Design the moving part of a pneumatic ball lock: pushed 14.3 mm forward by air, it drives six 8 mm balls, 60° apart, from 11.8 to 14 mm off the axis, and must hold them out if the air fails. Measured from the ball plane with the lock forward, its guide is a 21 mm bore, opened to 21.5 mm from −13.5 back, whose carrier has a 36 mm tail from −14.5 to −19.6, the front stop, with a rod seal at −16.3 to −18.7. The cylinder is 44.45 mm, with an air inlet at −14 to −15.5 that no piston seal may cross and a rear stop at −36.1. A 15.5 mm spring pushes at +6.2. A front head (18 mm socket, +20.6 to +22.4) takes an M6 screw from behind and a 2.5 mm dowel 6 mm off axis. Each ball presses inward with 1.5 kN; air reaches 7 bar. Yearly need: 400.

A ball under 1.5 kN would dent soft steel, and the rod is hollow for the spring, so I harden O1 right through to 60 HRC. It is turned, its tracks and cup milled, then rod and tracks are ground in one holding.

Six hollow tracks cradle the balls and stop the rod turning; the ribs between them guide it. From the front, each track has a rest, a 14° ramp that lifts the ball 1.7 mm, a straight land 1.3 long, and a 5° wedge that rises 0.5. The wedge clamps. The land has no slope for a ball to push back on, so it holds without air. Its wall over the 16 mm spring bore is 1.5 mm.

The piston is a cup, 37.4 inside, that closes round the guide's tail and saves length. At 44.15 outside it clears the cylinder by 0.15, so only its O-ring touches. Two rim notches hold it while the M6 screw is tightened.

The part in CadQuery (millimetres):

```python
"""Cam piston of the ball lock that clamps a tool in a centring cone on a robot.

Drawn with the lock forward. z points forward, to the tool; the robot is behind. The ball plane is at z = -14.
"""

import math
import cadquery as cq


def tan(degrees):
    return math.tan(math.radians(degrees))


def cos(degrees):
    return math.cos(math.radians(degrees))


def polar(diameter, angle):
    return diameter / 2 * math.cos(math.radians(angle)), diameter / 2 * math.sin(math.radians(angle))


EDGE = 0.3  # broken edges
LEAD = 0.5  # lead-in chamfers
QUENCH_R = 0.5  # inside corners of hardened pieces
BORE_D = 44.45  # coated and honed
STROKE = 14.3
LIP_Z = -26
SEAL_LEAD_ANGLE = 20
BALL_D, BALL_Z, BALL_CIRCLE = 8, -14, 28
BALL_ANGLES = range(8, 360, 60)
BALL_TRAVEL = 2.2
CAGE_BORE = 21
ROD_D = CAGE_BORE - 0.04
TRACK_CIRCLE = BALL_CIRCLE + 0.4  # each track is round about a line on this circle
RAMP_ANGLE = 14  # at 6 bar it pulls a full payload home from its stand
LAND_L = 1.3  # straight safety land: without air, no pull of the tool drives the piston back past it
WEDGE_ANGLE, WEDGE_RISE = 5, 0.5  # clamps the tool in its cone; it lies under the balls right up to the front stop
RUN_OUT_ANGLE, TRACK_END_Z = 30, BALL_Z - 2
REST_D = BALL_CIRCLE - BALL_D - 2 * BALL_TRAVEL
LAND_D = BALL_CIRCLE - BALL_D - 2 * WEDGE_RISE
WEDGE_D = BALL_CIRCLE - BALL_D / cos(WEDGE_ANGLE)  # under the balls' centres
LAND_Z = BALL_Z + (WEDGE_D - LAND_D) / 2 / tan(WEDGE_ANGLE)
REST_Z = LAND_Z + LAND_L + (LAND_D - REST_D) / 2 / tan(RAMP_ANGLE)
RUN_OUT_L = ((ROD_D - LAND_D) / 2 - (LAND_Z - TRACK_END_Z) * tan(WEDGE_ANGLE)) / (tan(RUN_OUT_ANGLE) - tan(WEDGE_ANGLE))
HEAD_BACK_Z = 6.6
HEAD_SEAT_D = 18  # takes the piston's neck
HEAD_CLEAR_D = 6.6
PIN_CIRCLE = 12
PIN_ANGLE = 30
PIN_CLEAR_D, PIN_DEPTH = 2.7, 6
CAGE_FLANGE_T = 2.5
CAGE_FLANGE_Z = LIP_Z - CAGE_FLANGE_T
ROD_GLAND_W = 2.4
ROD_GLAND_WALL = 0.9
ROD_GLAND_Z = TRACK_END_Z - STROKE  # a whole stroke behind the tracks, so that the O-ring only ever meets plain rod
CAGE_BACK_Z = ROD_GLAND_Z - ROD_GLAND_W - ROD_GLAND_WALL
NECK_D, NECK_END_Z = HEAD_SEAT_D - 0.04, 8.4
PISTON_D, PISTON_WEB, CUP_D = BORE_D - 0.3, 2.2, 37.4
PISTON_FRONT_Z, PISTON_BACK_Z = CAGE_FLANGE_Z - 0.5, CAGE_BACK_Z - PISTON_WEB
ROOT_D, ROOT_Z = 21.2, PISTON_FRONT_Z + 1  # the grinding runs out in a taper at the cup; the polished root meets the O-ring only without a tool
PISTON_GLAND_D, PISTON_GLAND_Z, PISTON_GLAND_W = 40.05, -30.1, 3.2
PISTON_NOTCH_D, PISTON_NOTCH_DEPTH = 4, 1.4  # two in the rim, for a pin spanner while the head's screw is turned
SPRING_BORE, SPRING_FLOOR_Z = 16, -7.8
ROD_LINE = [
    (NECK_D - 2 * EDGE, NECK_END_Z), (NECK_D, NECK_END_Z - EDGE), (NECK_D, HEAD_BACK_Z),
    (ROD_D, HEAD_BACK_Z - (ROD_D - NECK_D) / 2 / tan(SEAL_LEAD_ANGLE)), (ROD_D, ROOT_Z), (ROOT_D, PISTON_FRONT_Z), (ROOT_D, CAGE_BACK_Z)]
CAM_LINE = [
    (REST_D, NECK_END_Z), (REST_D, REST_Z), (LAND_D, LAND_Z + LAND_L), (LAND_D, LAND_Z),
    (ROD_D - 2 * RUN_OUT_L * tan(RUN_OUT_ANGLE), TRACK_END_Z + RUN_OUT_L), (ROD_D + 2 * EDGE * tan(RUN_OUT_ANGLE), TRACK_END_Z - EDGE)]
TRACK_LINE = [(TRACK_CIRCLE - d, z) for d, z in CAM_LINE]
PISTON_LINE = [
    (CUP_D, CAGE_BACK_Z), (CUP_D, PISTON_FRONT_Z), (PISTON_D - 2 * EDGE, PISTON_FRONT_Z), (PISTON_D, PISTON_FRONT_Z - EDGE),
    (PISTON_D, PISTON_BACK_Z + LEAD), (PISTON_D - 2 * LEAD, PISTON_BACK_Z)]
SPRING_BORE_LINE = [(SPRING_BORE + 2 * LEAD, PISTON_BACK_Z), (SPRING_BORE, PISTON_BACK_Z + LEAD), (SPRING_BORE, SPRING_FLOOR_Z), (HEAD_CLEAR_D, SPRING_FLOOR_Z)]
PISTON_CORNERS = [
    (ROOT_D, CAGE_BACK_Z), (CUP_D, CAGE_BACK_Z), (SPRING_BORE, SPRING_FLOOR_Z),
    (PISTON_GLAND_D, PISTON_GLAND_Z), (PISTON_GLAND_D, PISTON_GLAND_Z - PISTON_GLAND_W)]


def half_section(outline):
    """The half section of a turned piece."""
    return cq.Workplane("XZ").polyline([(d / 2, z) for d, z in outline]).close()


def ring_section(inner, outer, z0, z1):
    return half_section([(inner, z0), (outer, z0), (outer, z1), (inner, z1)])


def circles(body, corners):
    """The edges that these corners of a turned outline make."""
    return body.edges("%CIRCLE").filter(
        lambda edge: any(math.dist((2 * edge.radius(), edge.Center().z), corner) < 0.01 for corner in corners))


def ball_track():
    """The room that the form wheel leaves."""
    return half_section([(0, NECK_END_Z)] + TRACK_LINE + [(0, TRACK_LINE[-1][1])]).revolve(360, (0, 0, 0), (0, 1, 0))


track = ball_track()
piston = (
    half_section(ROD_LINE + PISTON_LINE + SPRING_BORE_LINE + [(HEAD_CLEAR_D, NECK_END_Z)])
    .revolve(360, (0, 0, 0), (0, 1, 0))
    .cut(
        ring_section(PISTON_GLAND_D, BORE_D, PISTON_GLAND_Z, PISTON_GLAND_Z - PISTON_GLAND_W)
        .revolve(360, (0, 0, 0), (0, 1, 0))
    )
)
piston = circles(piston, PISTON_CORNERS).fillet(QUENCH_R)
for angle in range(0, 360, BALL_ANGLES.step):
    piston = piston.cut(track.translate((*polar(TRACK_CIRCLE, angle), 0)))
piston = (
    piston
    .copyWorkplane(cq.Workplane("XY", origin=(0, 0, NECK_END_Z)))
    .pushPoints([polar(PIN_CIRCLE, PIN_ANGLE)])
    .cskHole(PIN_CLEAR_D, PIN_CLEAR_D + 2 * EDGE, 90, PIN_DEPTH)
)
notches = (
    cq.Workplane("XY", origin=(0, 0, PISTON_BACK_Z))
    .pushPoints([polar(PISTON_D, angle) for angle in (0, 180)])
    .circle(PISTON_NOTCH_D / 2)
    .extrude(PISTON_NOTCH_DEPTH)
)

result = piston.cut(notches)
```
